- A block that carries one end of a track wheel's axle and slides in a window, so that a spring can tension the belt.
- Datum: the axle's axis with the belt fitted.
- Window: 10 mm high, in an anodised aluminium plate 8.5 mm thick. It runs from 9 mm ahead of the axle to 46 mm behind, with 2.2 mm corner radii in front.
- Travel: 4 mm forward, ending against the window's front, and 1 mm back, ending when the spring pin meets the window's rear end.
- Axle end: 5.97 mm across. An axle shoulder and a 12 mm washer hold the block from both sides.
- Spring: 8 mm outside, 90 N, 36 mm long as fitted, between the block and the window's rear end. A 4 mm spring pin inside it is pressed 5 mm into the block.
- Ground load: up to 56 N upward.
- Water, silt and grit; 240 a year.

The window and the spring set most of this block; what remains is how it slides and where it stops. Nickel-plated brass runs on anodised aluminium without seizing and doesn't rust, and a plain block is quickly milled.

It is 9.9 mm high in the 10 mm window and as thick as the plate. Its front face stands 5 mm ahead of the axle, which gives the 4 mm of travel. The front corners are rounded to 2.5 mm, more than the window's 2.2 mm, so the block stops on its flat face and not in the corners.

The rear face is 10 mm behind the axle, which leaves the spring its 36 mm. The pin's hole is 4 mm across and 5.8 mm deep, with 1.2 mm of metal left before the 6 mm axle bore.

The ground load spreads over the 12.5 × 8.5 mm that the rounded corners leave flat, about 0.5 MPa.

CAD program (build123d, mm):

```python
"""Slider."""

import math
from build123d import *

PLATE_T = 8.5
WINDOW_H = 10
SLIDER_FRONT, SLIDER_REAR = -5, 10
GUIDE_D = 4
GUIDE_SEAT = 5
AXLE_END_D = 6
DOWN = (Align.CENTER, Align.CENTER, Align.MAX)
CUT = Mode.SUBTRACT
TO_X = Rot(0, 90, 0)


def outline(points, plane=Plane.XY, radius=0):
    """A sketch through corners, all rounded by radius."""
    turning = sum(a[0] * b[1] - b[0] * a[1] for a, b in zip(points, [*points[1:], points[0]]))
    with BuildSketch(plane) as sketch:
        Polygon(*(points if turning > 0 else points[::-1]), align=None)
        if radius:
            fillet(sketch.vertices(), radius)
    return sketch.sketch


def pad(x0, x1, y0, y1, z=0, radius=0):
    return outline([(x0, y0), (x1, y0), (x1, y1), (x0, y1)], Plane.XY.offset(z), radius)


def drilled(places, d, depth, point=False):
    """Holes that go down the -Z of each place."""
    with Locations(*places):
        Cylinder(d / 2, depth, align=DOWN, mode=CUT)
        if point:
            with Locations((0, 0, -depth)):
                Cone(0, d / 2, d / 2 * math.tan(math.radians(20)), align=DOWN, mode=CUT)


with BuildPart() as slider:
    extrude(pad(SLIDER_FRONT, SLIDER_REAR, 0.05 - WINDOW_H / 2, WINDOW_H / 2 - 0.05), PLATE_T)
    fillet(slider.edges().filter_by(Axis.Z).group_by(Axis.X)[0], 2.5)
    drilled([Pos(0, 0, PLATE_T)], AXLE_END_D, PLATE_T)
    drilled([Pos(SLIDER_REAR, 0, PLATE_T / 2) * TO_X], GUIDE_D, GUIDE_SEAT + 0.8)

result = slider.part
```
